When a spraying drone is folded for the road, each front arm lies along the side rail and needs something to hold it there.

From the rail's outer face take x outward, y downward and z forward. The rail falls 11° toward the front and z rises 11°, so z stands 22° to the rail's length.
- The rail offers three M4 threads at (y, z) = (−5, 0), (17, 16) and (17, −16).
- The arm is a 50 mm carbon tube. It swings in from outside and comes to rest with its axis at x = 68, y = 69, running 4° askew to the rail's face, outward toward the rear, and square to y.
- Two rubber pads, 16 × 7 × 2 mm, are to be glued where the tube squeezes past them; they keep it in.
- Jolts on farm tracks press the tube inward, up or down with 250 N.
- The left side of the drone is the mirror image of the right, and one part should serve both.
- Outdoors, with spray residue. 60,000 a year.

A jaw open to the outside lets the tube swing straight in. It is moulded in PA6-GF30, which is stiff enough for the 250 N and softer than the carbon it touches.

The jaw is 22 mm wide with a 52 mm bore. At 4° the tube drifts 1.5 mm over that width, so a 50 mm bore would pinch it. The mouth widens from 51.5 to 54.4 mm over 10 mm, which guides the tube in and gives two flat flanks for the pads.

A solid block would sink and cool slowly. Both sides are cored instead, down to a 2.8 mm web with a 2.6 mm rim and five ribs behind the jaw. Being alike on both sides of the web, the part can be turned over for the left rail.

An upward jolt makes 250 N × 68 mm = 17 N m at the foot. Over the 22 mm between screw rows that is about 0.8 kN, shared by two screws on one side, so the foot is widened there.

The part in FreeCAD (millimetres):

```python
"""Front cradle. A jaw on a foot, cored from both sides to a rim, a web and ribs."""

import FreeCAD as App
import Part
from FreeCAD import Vector
from math import cos, radians, sin, tan

X, Y, Z = Vector(1, 0, 0), Vector(0, 1, 0), Vector(0, 0, 1)
SIDES = (1, -1)
DRAFT = 1
CORNER_R = 1.2
RAIL_X = 195
RAIL_Z = 564
RAIL_FALL = 11
HINGE, SWEEP, LEAN, FOLD, CRADLE_Y = Vector(220, 356, 492), 29, 11, 115, 182
PIN_Y = 22
TUBE_D = 50
CRADLE_R, CRADLE_W, CRADLE_FOOT, CRADLE_SCREWS = 26, 22, 4, [(-5, 0), (17, 16), (17, -16)]
JAW_MOUTH = [(0, 25.3), (20, 28)]


def polar(r, angle, z=0):
    return Vector(r * cos(radians(angle)), r * sin(radians(angle)), z)


def outline(points, r=0, inset=0, z=0):
    """A wire at height z through corners (x, y) or (x, y, radius), smaller all round by the inset."""
    if sum(a[0] * b[1] - b[0] * a[1] for a, b in zip(points, [*points[1:], points[0]])) < 0:
        points = points[::-1]
    corners, marks, edges = [Vector(c[0], c[1], z) for c in points], [], []
    for k, c in enumerate(corners):
        a = (c - corners[k - 1]).normalize()
        b = (corners[(k + 1) % len(corners)] - c).normalize()
        c = c + Z.cross(a + b) * (inset / (1 + a.dot(b)))
        left = 1 if a.cross(b).z > 0 else -1
        radius = points[k][2] if len(points[k]) > 2 else r
        if radius:
            radius, half = max(radius - left * inset, 0.2), a.getAngle(b) / 2
            middle = c + (b - a).normalize() * (radius * (1 / cos(half) - 1))
            marks.append([c - a * (radius * tan(half)), middle, c + b * (radius * tan(half))])
        else:
            marks.append([c])
    for mark, following in zip(marks, [*marks[1:], marks[0]]):
        if len(mark) > 1:
            edges.append(Part.Arc(*mark).toShape())
        edges.append(Part.LineSegment(mark[-1], following[0]).toShape())
    return Part.Wire(edges)


def rect(x0, x1, y0, y1):
    return [(x0, y0), (x1, y0), (x1, y1), (x0, y1)]


def prism(points, z0, z1, draft=DRAFT, r=0, inset=0):
    """The outline extruded from z0 to z1, narrowing by the draft."""
    more = abs(z1 - z0) * tan(radians(draft))
    return Part.makeLoft([outline(points, r, inset, z0), outline(points, r, inset + more, z1)], True, True)


def is_sharp(edge, solid):
    """Whether the faces at an edge meet at an angle."""
    point = edge.CenterOfMass
    faces = [f for f in solid.Faces if any(e.isSame(edge) for e in f.Edges)]
    normals = [f.normalAt(*f.Surface.parameter(point)) for f in faces]
    return len(normals) == 2 and normals[0].getAngle(normals[1]) > 0.1


def dished(core, r=CORNER_R):
    """A core with the edges of its floor rounded."""
    floor = min(core.Faces, key=lambda f: f.CenterOfMass.z)
    return core.makeFillet(r, floor.Edges)


def cradle_centre():
    """The middle of the jaw, so that the folded tube lies against its back."""
    lean = App.Rotation(X, LEAN)
    up = lean.multVec(Vector(0, 0, -1))
    along = lean.multVec(polar(1, SWEEP))
    hinge = App.Placement(HINGE, App.Rotation(along, up.cross(along), up, "ZXY"))
    # On the rail's face: x outward, y toward the folded tube.
    cradle = App.Placement(
        Vector(RAIL_X, CRADLE_Y, RAIL_Z - CRADLE_Y * tan(radians(RAIL_FALL))),
        App.Rotation(X, up, X.cross(up), "ZXY"),
    )
    folded = cradle.inverse() * hinge * App.Placement(Vector(0, 0, 0), App.Rotation(Z, FOLD), Vector(0, PIN_Y, 0))
    way = folded.Rotation.multVec(X)
    middle = folded.Base - way * (folded.Base.z / way.z)
    return middle.x + CRADLE_R - TUBE_D / 2 - abs(way.x) * CRADLE_W / 2, middle.y


x, y = cradle_centre()
half, rim = CRADLE_W / 2, 2.6
back = [(x - 10, y - 37), (x + 14, y - 30), (x + 14, y + 30), (x - 20, y + 38, 16), (x - 42, y + 10, 16), (0, 28)]

body = prism([(0, -26), (CRADLE_FOOT, -26), (CRADLE_FOOT, 2, 2), *back], 0, half, 0.6, r=1)
jaw_r = CRADLE_R + 0.125
jaw = Part.makeCone(jaw_r - half * tan(radians(0.6)), jaw_r, half, Vector(x, y, 0))
mouth = prism([(x + out, y + k * wide) for k in SIDES for out, wide in JAW_MOUTH[::k]], half, 0, 0.6)
body = body.cut([jaw, mouth])

ribs = [
    prism(rect(10, 130, -1.1, 1.1), 1, half + 1).rotated(Vector(0, 0, 0), Z, a).translated(Vector(x, y, 0))
    for a in range(125, 246, 30)
]
ends = [
    prism(rect(-5, CRADLE_FOOT, -50, y + 50), 0, half + 1, 0.6, r=1),
    prism(rect(x + 2, x + 40, -50, y + 50), 0, half + 1, 0.6),
]
wall_r = CRADLE_R + rim
wall = Part.makeCone(wall_r, wall_r - half * tan(radians(DRAFT)), half, Vector(x, y, 1))
cores = prism([(0, -0.5), *back], half, 1.4, r=3, inset=rim).cut([wall, *ends, *ribs])
for core in cores.Solids:
    # the cores that run out into the jaw's tips are narrow
    r = CORNER_R / 2 if max(v.X for v in core.Vertexes) > x else CORNER_R
    upright = [e for e in core.Edges if 2 < e.CenterOfMass.z < half - 1 and is_sharp(e, core)]
    body = body.cut(dished(core.makeFillet(1.15 * r, upright), r))

foot = prism(rect(0, CRADLE_FOOT, 4, 27), 0, half + 10, 0.6, r=1)
body = body.fuse(foot).removeSplitter()
body = body.fuse(body.mirror(Vector(0, 0, 0), Z)).removeSplitter()

holes = [Part.makeCylinder(4.3 / 2, CRADLE_FOOT + 2, Vector(-1, hole_y, hole_z), X) for hole_y, hole_z in CRADLE_SCREWS]
result = body.cut(holes)
Part.show(result)
```
